- One of two forks of a pallet truck. Datum: its top face at the heel; the floor is 90 mm below when lowered.
- Carries half of 1,300 kg, spread over the pallet's 1,200 mm from the heel on, and reaches 1,150 mm into it.
- Pallet opening: 227.5 wide, 100 high. The fork's centre passes 112.5 mm from the middle block. Pallets may stand 40 mm aside.
- It comes down over a fixed leg, 100 wide with its top at −13. From 635 to 905 mm the leg is 124 wide and holds a roller whose top is at −10.
- A 12 mm carriage plate stands on it, from −12 to 0 mm.
- Two 20 mm stiffening plates, 68 mm either side of its centre, run inside it to 620 mm. Behind the carriage plate they rise through its top, back to −65.
- Knocks against pallets daily. 200 a year.

The fork has to swallow its leg, so it is an open channel: 6 mm S355, laser cut and folded, 180 wide and 60 deep. A 6 mm top leaves 4 mm above the roller. The walls end 30 mm off the floor.

Beyond the stiffeners the channel works alone. Half the load, spread over the pallet's 1,200 mm, bends it there with 0.89 kN m; on 11,500 mm³ that is about 78 MPa.

Over the last 150 mm it narrows from 180 to 90 and the walls rise to a depth of 38. The tip then has 67 mm to the middle block, so a pallet 40 mm aside meets a slanted flank and not a blunt end. The seams where nose and walls meet are welded and dressed.

The top runs on 65 mm behind the heel, so it is welded under the whole carriage plate. Two slots, 20.4 mm wide, let the stiffeners up through it. Their outer edges lie right where the folds begin, 78 mm from the centre. Cut in the flat blank, they would leave the last 53 mm of each fold nothing to bear on in the die, and it would not form true. So the slots are cut after folding, on a 3D laser, which costs each fork a second set-up.

The model, in build123d:

```python
"""Tine. An open channel that nests over the leg and runs on under the carriage plate; its origin is the top of its heel.
Top and walls narrow at the nose, which steers a pallet that stands aside. Cut from the cold-forming grade, S355MC."""

from math import atan2, cos, radians, sin, tan
from build123d import *

UP = (0, 0, 1)
SIDES = (1, -1)
SHEET = 2
HEEL_Y, FORK_L, TINE_W, TINE_H, TINE_T = 805, 1150, 180, 60, 6
TINE_NOSE, TIP_W, TIP_H = 150, 90, 38
CARRIAGE_T = 12
RIB_T = 20
RIB_FRONT = 740


def brick(xs, ys, zs, mode=Mode.ADD):
    with Locations((sum(xs) / 2, sum(ys) / 2, sum(zs) / 2)):
        Box(*(abs(b - a) for a, b in (xs, ys, zs)), mode=mode)


def outline(points, plane=Plane.XY, r=0):
    """A closed outline; r rounds every corner."""
    area = sum(a[0] * b[1] - b[0] * a[1] for a, b in zip(points, points[1:] + points[:1]))
    with BuildSketch(plane) as sketch:
        Polygon(*(points if area > 0 else points[::-1]), align=None)
        if r:
            fillet(sketch.vertices(), r)
    return sketch.sketch


def oblong(xs, ys, plane=Plane.XY, r=0):
    return outline([(xs[0], ys[0]), (xs[1], ys[0]), (xs[1], ys[1]), (xs[0], ys[1])], plane, r)


def mirrored(half):
    return half + [(-x, y) for x, y in half[::-1]]


def flange(a, b, normal, angle, length, flare=(0, 0), gaps=(0, 0), relief=0, t=SHEET):
    """Folds a flange inward along the sharp outside edge a to b, with an inside radius of t; seen from outside, the face lies left of it.
    flare lengthens the far edge at each end and gaps hold the ends back. Returns the far edge and the flange's normal."""
    a, b, normal = Vector(a), Vector(b), Vector(normal).normalized()
    along, span, back = (b - a).normalized(), (b - a).length, 2 * t * tan(radians(angle / 2))
    face, ends = Plane(a, x_dir=along, z_dir=normal), (gaps[0], span - gaps[1])
    extrude(oblong((0, span), (-1, back), face), -t, mode=Mode.SUBTRACT)
    for xs in ((-relief, 0), (span, span + relief)) if relief else ():
        extrude(oblong(xs, (-1, back + t), face), -t, mode=Mode.SUBTRACT)
    hinge = Axis(face.from_local_coords((0, back, -2 * t)), along)
    revolve(oblong(ends, (-t, 0), Plane(face.from_local_coords((0, back, 0)), x_dir=along, z_dir=-face.y_dir)), hinge, angle)
    leg = Plane(a, x_dir=along, z_dir=normal.rotate(Axis((0, 0, 0), along), angle))
    extrude(outline([(ends[0], -back), (ends[0] - flare[0], -length), (ends[1] + flare[1], -length), (ends[1], -back)], leg), -t)
    return leg.from_local_coords((-flare[0], -length)), leg.from_local_coords((span + flare[1], -length)), leg.z_dir


def handed(points, side):
    return points if side > 0 else [(-x, y) for x, y in points[::-1]]


# the seams between walls and nose are welded and dressed, and drawn as they leave the brake
half, root, bend, seam = TINE_W / 2, RIB_FRONT - HEEL_Y, 2 * TINE_T, 4
slant = atan2(half - TIP_W / 2, TINE_NOSE)
edge = [(half, root), (half, FORK_L - TINE_NOSE), (TIP_W / 2, FORK_L)]
with BuildPart() as part:
    extrude(outline(mirrored(edge + [(TIP_W / 2 - bend * cos(slant), FORK_L - bend * sin(slant))])), -TINE_T)
    for s in SIDES:
        flange(*handed(edge[:2], s), UP, 90, TINE_H, gaps=(0, seam)[::s], t=TINE_T)
        *ends, normal = flange(*handed(edge[1:], s), UP, 90, TINE_H, t=TINE_T)
        neck, tip = ends[::s]
        extrude(Face(Wire.make_polygon([neck, tip, tip + Vector(0, 0, TINE_H - TIP_H)])), TINE_T, dir=-normal, mode=Mode.SUBTRACT)
        brick((s * (half - bend), s * (half - bend - RIB_T - 0.4)), (root, -CARRIAGE_T), (-TINE_T, 0), Mode.SUBTRACT)  # the rib comes up through it; cut after folding, as it touches the bend

result = part.part
```
